- Stops one side of a four-legged boat mast from racking fore and aft.
- It joins two parallel legs that lean 6 degrees aft, 40 mm square aluminium tubes with their axes 160 mm apart and their inner faces in one plane.
- Datum: the lower joint, on the fore leg's axis. The upper joint, on the aft leg's axis, lies 194 mm aft and 320 mm up.
- A 30 mm square cross tie meets the fore leg's inner face, centred 75 mm above the datum.
- The inner faces of the port and starboard legs are 274 mm apart, and a battery 190 mm wide must lift out between them.
- Load: 100 N of shear between the two legs, either way.
- The mast is a permanent assembly in salt air. 20 braces a year.

A single diagonal has to work in both pull and push. It meets the legs at 25 degrees, so 100 N of shear puts 100 / sin 25° = 237 N into it.

A flat strip, 20 x 4 mm, is enough. Between the legs about 280 mm of it is free, and with pinned ends it would buckle at π² x 70,000 x 107 / 280² = 940 N, four times the load. Lying flat on the legs' inner faces it takes only 4 mm from each side of the battery's way.

It is laser-cut from aluminium 5052-H32, which welds to the tubes. The ends are half-rounds centred on the joints, 374 mm apart, so the weld runs round without corners. The 20 mm width also lets the strip pass just below the cross tie.

The model, in CadQuery:

```python
"""Mast brace. The origin is the upper joint, on the aft leg; x runs down the strip to the lower joint, the brief's datum."""

import math

import cadquery as cq

DECK_Z = 860
BREAK_X, SHEER = 1283, 3.2  # the foredeck rises from here, at this angle
FORE = cq.Location((BREAK_X, 0, DECK_Z), (0, 1, 0), -SHEER)  # the foredeck's plane
RAKE = 6
LEG_U = (205, 365)
FOOT_T = 6
PAD_SET = 1.6
WEB_T = 4  # thickness of the strip
FOOT_TOP = FORE * cq.Location((0, 0, PAD_SET + FOOT_T))
LEG_WAY = cq.Vector(-math.sin(math.radians(RAKE)), 0, math.cos(math.radians(RAKE)))
BRACE_Z, BRACE_W = (1480, 1160), 20


def leg_point(k, z):
    """A point on the centre line of the aft (0) or fore (1) legs, at y = 0 and height z."""
    foot = cq.Vector((FOOT_TOP * cq.Location((LEG_U[k], 0, 0))).toTuple()[0])
    return foot + LEG_WAY * ((z - foot.z) / LEG_WAY.z)


BRACE_ENDS = [leg_point(k, z) for k, z in enumerate(BRACE_Z)]
BRACE_L = round((BRACE_ENDS[1] - BRACE_ENDS[0]).Length)

result = (
    cq.Workplane("XY")
    .center(BRACE_L / 2, 0)
    .slot2D(BRACE_L + BRACE_W, BRACE_W)
    .extrude(WEB_T)
)
```
